In a toy clamshell grab, four links join the upper yoke to the outer corners of the two shells, two on each side.

- The pivots are 51 mm apart, centre to centre. Both are 2 mm thick, and the link swings freely on them.
- At the shell, the link runs on a journal 1.1 mm long, between the sheet and a rivet head.
- On the yoke's pin, two links sit side by side with their middle planes 0.9 mm apart. They must not rub.
- Mostly the link hangs in light tension. If the motor stalls with the yoke against the boom, it is pushed with up to 1.8 N.
- The pins are put through the link's ends at assembly; the link must not slip off sideways afterwards.

120,000 are needed each year.

Two links 0.9 mm apart allow a thickness just under that, so the link is bent from 0.8 mm wire, which leaves 0.1 mm between neighbours. A wire former makes it in one go from C10C steel; it is then blackened.

Each end is an eye with a 2.2 mm bore, 0.1 mm clear of the pivot all round. The eye is bent through 290 degrees. The gap left is about 0.5 mm, so a 2 mm pivot can't escape and nothing needs welding.

The push decides whether such thin wire will do. Over 51 mm it buckles at about 16 N, nine times the load. The straight part runs 1.5 mm beside the line between the pivots, so 1.8 N also bends it with 2.7 N mm, about 54 MPa.

The model, in OpenSCAD:

```openscad
// Link.

$fn = 96;

LINK_L = 51;
LINK_WIRE = 0.8;
LINK_EYE = 1.5;
EYE_ANGLE = 290;

eps = 0.01;

module eye() {
    rotate(-90)
        rotate_extrude(angle = EYE_ANGLE)
            translate([LINK_EYE, 0])
                circle(d = LINK_WIRE);
}

module shank() {
    translate([-eps, -LINK_EYE, 0])
        rotate([0, 90, 0])
            cylinder(d = LINK_WIRE, h = LINK_L + 2 * eps);
}

module link() {
    // eye, shank, eye
    union() {
        mirror([1, 0, 0]) eye();
        shank();
        translate([LINK_L, 0, 0]) eye();
    }
}

link();
```
